- Closes the tops of two wire ducts in a small robot's motor housing, so that grit and fingers stay away from the motor tags.
- Datum: an M3 threaded hole in the middle of the housing's flat top; x forward, y left. The thread is 4.7 mm deep, with live tags below it.
- The flat top runs from x -9 to 6 and y ±27.5.
- Duct openings: x -6.3 to 6, |y| 3 to 9.6.
- At x 6 a step rises 1.5 mm; the wires leave through gaps in it.
- Sensor leads pass 4.8 mm above the flat top, over the screw.
- No working load; knocks and handling only. Indoors.
- 500 a year.

With no load to carry, a flat plate is enough, and a laser cuts it with no tool. I use 1.5 mm aluminium 5052-H32, which ends level with the step.

The plate is 13.2 x 55 mm. It covers both ducts and the full width of the housing. Its front edge lies 0.3 mm from the step, which stops it turning, so a single 3.4 mm hole for the M3 screw will do. With a 0.5 mm washer, an M3 x 6 screw reaches 4 mm into the thread and stays short of the tags. Washer and pan head end 4.4 mm above the housing, just under the leads. Corners have a radius of 1 mm for the hands.

The model, in CadQuery:

```python
"""Motor cover."""

import cadquery as cq

M3_CLEAR = 3.4
CAN_FLATS = 12
HOUSING_Z = 27
TOP_Z = 28.5
HOUSING_Y = 27.5
CAN_PLAY = (0.3, 0.6)  # room behind and under each motor, in the tunnel that holds it in the housing
TUNNEL_XS = (-CAN_FLATS / 2 - CAN_PLAY[0], CAN_FLATS / 2)
COVER_T, COVER_R = TOP_Z - HOUSING_Z, 1
COVER_XS = (-7.5, TUNNEL_XS[1] - 0.3)  # the step ahead of it keeps it square
COVER_SCREW = (0, 0)

cover = (
    cq.Workplane("XY", origin=(COVER_XS[0], 0, 0))
    .box(COVER_XS[1] - COVER_XS[0], 2 * HOUSING_Y, COVER_T, centered=(False, True, False))
    .edges("|Z")
    .fillet(COVER_R)
    .faces(">Z")
    .workplane(origin=(0, 0, 0))
    .pushPoints([COVER_SCREW])
    .hole(M3_CLEAR)
)

result = cover
```
